- Ties two parallel upright frames of steel tube into one welded carrier.
- The frames' facing sides are 160 mm apart.
- Eight of the ten places are on 60 mm high tubes, the other two on 40 x 40 mm tubes with 6 mm corners. One part should serve all.
- It is welded all round at both ends.
- A load ahead of the carrier pushes one frame down and the other up. Take 1.1 kN across each tie, as an estimate.
- The carrier is lifted and moved all day, so mass counts.
- Damp air; the carrier is painted after welding.
- Yearly need: 200.

One tie has to suit both kinds of seat, so the smaller one sets its size: 40 x 40 mm square tube in S235, which welds straight to the frames. It is sawn square to 160 mm, with no mitres or fittings. On the two 40 mm seats the flat is only 28 mm wide, so two sides of the tie end over the rounded corners. The gap there opens from 0.8 mm at the inside of the tie's wall to 6 mm at the outside, and the weld must fill it.

The wall is 3 mm. If both ends are held, 1.1 kN across the tie bends it most at the welds: 1,100 N x 80 mm / 4,660 mm³ = 19 MPa. Solid bar would add mass for nothing.

Welding shuts both ends, and the air inside would expand and blow through the last of the weld. A 4.5 mm hole in the middle of one side lets it out. Paint goes on with the finished carrier.

The model, in CadQuery:

```python
"""Hanger rung."""

import cadquery as cq

HOOP = (40, 40, 3, 6)
HOOP_W = HOOP[0]
HANGER_GAUGE = 200
VENT_D = 4.5


def tube(section, length):
    """Box tube along z, centred on the origin."""
    w, h, wall, corner = section
    outer = cq.Workplane("XY").box(w, h, length).edges("|Z").fillet(corner)
    bore = (
        cq.Workplane("XY")
        .box(w - 2 * wall, h - 2 * wall, length)
        .edges("|Z")
        .fillet(corner - wall)
    )
    return outer.cut(bore)


# vent for welding
vent = (
    cq.Workplane("YZ", origin=(-HOOP_W / 2, 0, 0))
    .circle(VENT_D / 2)
    .extrude(HOOP[2])
)

result = tube(HOOP, HANGER_GAUGE - HOOP_W).cut(vent)
```
